Under each corner screw of a rack's end plates goes a washer that spreads the load on 1.2 mm sheet. The screw is an M5 cap screw, head 8.5 mm across and 5 mm high, in a 5.5 mm hole, and may pull with 130 N when a full rack is lifted.

Space is tight. On both outer sides the plate starts to bend up into a rim 9 mm from the screw's axis; one of these rims stops 5 mm short of the axis. The other folds back 6.6 mm above the sheet, clear of the screw head. Washer and head must stay within 7.8 mm of the sheet. The washer is slid in sideways under that fold before the screw goes in. It needs to conduct and resist rust. We use 80,000 a year.

The washer is 1.5 mm thick, more than the sheet it supports. With the 5 mm head it stands 6.5 mm high, inside the 7.8 mm allowed.

An 18 mm square reaches 9 mm from the axis, exactly to the start of the bends on both outer sides. A round washer within the same limits would leave the corners bare. The hole is 5.5 mm, as in the plate.

The blank is pierced and cut from galvanised DX51D in one stroke of a compound die, which suits 80,000 a year. Its corners are rounded to 1 mm, so that it slides in under the fold without catching. One corner has a 4 mm square notch.

CAD program (FreeCAD, mm):

```python
"""Square washer."""

import FreeCAD as App
import Part
from FreeCAD import Vector

M5_CLEAR = 5.5
WASHER_T = 1.5
SQUARE_WASHER = 18
WASHER_NOTCH = 4

half = SQUARE_WASHER / 2
blank = Part.makeBox(SQUARE_WASHER, SQUARE_WASHER, WASHER_T, Vector(-half, -half, 0))
notch = Part.makeBox(
    2 * WASHER_NOTCH,
    2 * WASHER_NOTCH,
    WASHER_T,
    Vector(half - WASHER_NOTCH, half - WASHER_NOTCH, 0),
)
washer = blank.cut(notch).removeSplitter()

upright = [e for e in washer.Edges if e.BoundBox.ZLength > WASHER_T / 2]
washer = washer.makeFillet(1, upright)
washer = washer.cut(Part.makeCylinder(M5_CLEAR / 2, WASHER_T))

result = washer
Part.show(result)
```
